This plate closes the anode side of the first cell in a water electrolyser and passes up to 80 A from a flat copper sheet, 160 mm square, into an anode screen, perforated with 1 mm holes at a pitch of 1.75 mm and held parallel to it, 0.8 mm above its face. Dilute potassium hydroxide at up to 80 °C must rise between plate and screen inside a surrounding ring of 104 mm bore, whose inlets and outlets lie at x = ±3, ±9, ±15, ±21, ±27 and ±33 mm from the centre, while hydrogen presses on the screen at 9 bar and an elastic cushion behind the cathode adds 5 bar. The copper must stay dry, and 8 mm stacking pins pass at (−69, 38) and (69, −38), outside the gasket that seals the cell and its four manifolds against this plate. The shop makes 300 a year, beside 6,600 other channelled plates for the same ring, whose tooling may be shared.

The plate has to conduct, hold up the screen and leave upright channels. Nickel withstands the alkali at the oxygen electrode. Pressing 0.8 mm sheet gives ribs without a thick plate, and the die is shared with the 6,600 other plates, which 300 a year alone would hardly pay for. The blank is laser-cut with spare edge, ribbed, then pierced and trimmed, because pressing draws the sheet in.

Seventeen ribs at a pitch of 6 mm put a channel at every inlet. They are 0.8 mm high, to meet the screen, and fill a round field of 102 mm, which leaves about 1 mm to the ring. Flanks at 45° and rounded bends suit the sheet. The crests keep a flat about 1.9 mm wide, so the screen spans only about 4.1 mm. Together they offer some 2,300 mm², of which the screen's holes take up to 30%, and 80 A crosses the rest at up to 0.05 A/mm².

The only openings are two 8.4 mm pin holes, outside the gasket. No fluid passes through to the copper.

The model, in CadQuery:

```python
"""Anode end plate."""

import math
import cadquery as cq

PACK_W = 160
PACK_R = 3
SHEET_T = 0.8
ANODE_D = 113
PLAY = 0.4  # on the diameter, round the guide pins
RIBS = 17
RIB_PITCH = 6
RIB_W = 4.8
RIB_H = 0.8
RIB_SLOPE = 45
RIB_R = 0.8
FIELD_D = 102  # round the ribs' feet
PIN_D = 8
PIN_HOLE = PIN_D + PLAY
PIN_X, PIN_Y = 69, 38
PINS = [(-PIN_X, PIN_Y), (PIN_X, -PIN_Y)]


def rib_outlines(width, z=0):
    """The ribs in plan, each as long as the round field allows."""
    reach = (FIELD_D - RIB_W) / 2
    outlines = cq.Workplane("XY", origin=(0, 0, z))
    for k in range(RIBS):
        x = (k - (RIBS - 1) / 2) * RIB_PITCH
        length = round(2 * math.sqrt(reach**2 - x**2)) + width
        outlines = outlines.moveTo(x, 0).slot2D(length, width, 90)
    return outlines


blank = (
    cq.Workplane("XY")
    .box(PACK_W, PACK_W, SHEET_T, centered=(True, True, False))
    .edges("|Z")
    .fillet(PACK_R)
    .faces(">Z")
    .workplane(origin=(0, 0, 0))
    .pushPoints(PINS)
    .hole(PIN_HOLE)
)

ribs = rib_outlines(RIB_W, SHEET_T).extrude(RIB_H, taper=90 - RIB_SLOPE)
hollows = rib_outlines(RIB_W - 2 * SHEET_T * math.tan(math.radians(RIB_SLOPE / 2))).extrude(
    RIB_H, taper=90 - RIB_SLOPE
)
plate = blank.union(ribs).cut(hollows)

for radius, heights in ((RIB_R, (SHEET_T, RIB_H)), (RIB_R + SHEET_T, (0, SHEET_T + RIB_H))):
    field = plate.edges().filter(lambda e: e.Center().Length < ANODE_D / 2)
    plate = field.filter(
        lambda e: any(math.isclose(e.Center().z, z, abs_tol=0.01) for z in heights)
    ).fillet(radius)

result = plate
```
